400 a year are needed of a pin on which a patrol robot's sprung castor arm swings by 8°. It passes through two ribs, each 3 mm thick with a 12 mm reamed hole, whose outer faces are 157.2 mm apart. Between them the arm turns on two plain plastic bushes of 12 mm bore, with their middles 7 mm inside the middles of the ribs. The worst shock puts 550 N on one end. The place is open to spray from the floor, and the pin must come out when an arm is changed.

One pin right through both ribs keeps the two bushes in line, which two short studs would not. The plastic bushes need a smooth, rust-free surface, so I take 303 stainless bar, turn the ends and grind it centreless to 11.95 mm. That leaves 0.05 mm in the 12 mm holes and bushes.

Bending is small: 550 N × 7 mm on a 12 mm pin gives 23 MPa. The diameter follows the bushes, not the strength. Two grooves for standard circlips, 11.5 mm across the bottom and 1.1 mm wide, lie 158.2 mm apart, 1 mm more than the ribs' outer faces. Each 1 mm thick clip has another 0.1 mm in its groove, so the pin has 1.2 mm of end play in all and no clip is squeezed. They sit outside the ribs, where the pin carries no bending. The whole pin is 166.2 mm long, with 0.8 mm chamfers to lead it in.

CAD program (FreeCAD, mm):

```python
"""Pivot pin."""

import FreeCAD as App
import Part
from FreeCAD import Vector

SIDES = (-1, 1)  # the pin's two ends
FRAME_T = 3
ARM_HALF = 74
PIVOT_D = 12
RIB_X = ARM_HALF + 1.6  # inner face of a rib: a bush's flange and 0.6 of play


def ring(inside, outside, start, end):
    base, height = Vector(0, 0, min(start, end)), abs(end - start)
    return Part.makeCylinder(outside / 2, height, base).cut(Part.makeCylinder(inside / 2, height, base))


PIN_GRIP = 2 * (RIB_X + FRAME_T) + 1


def make_pivot_pin():
    d, half = PIVOT_D - 0.05, PIN_GRIP / 2
    pin = Part.makeCylinder(d / 2, 2 * (half + 4), Vector(0, 0, -half - 4))
    pin = pin.makeChamfer(0.8, [e for e in pin.Edges if isinstance(e.Curve, Part.Circle)])
    for s in SIDES:
        pin = pin.cut(ring(11.5, 13, s * half, s * (half + 1.1)))  # DIN 471 groove
    return pin


result = make_pivot_pin()
Part.show(result)
```
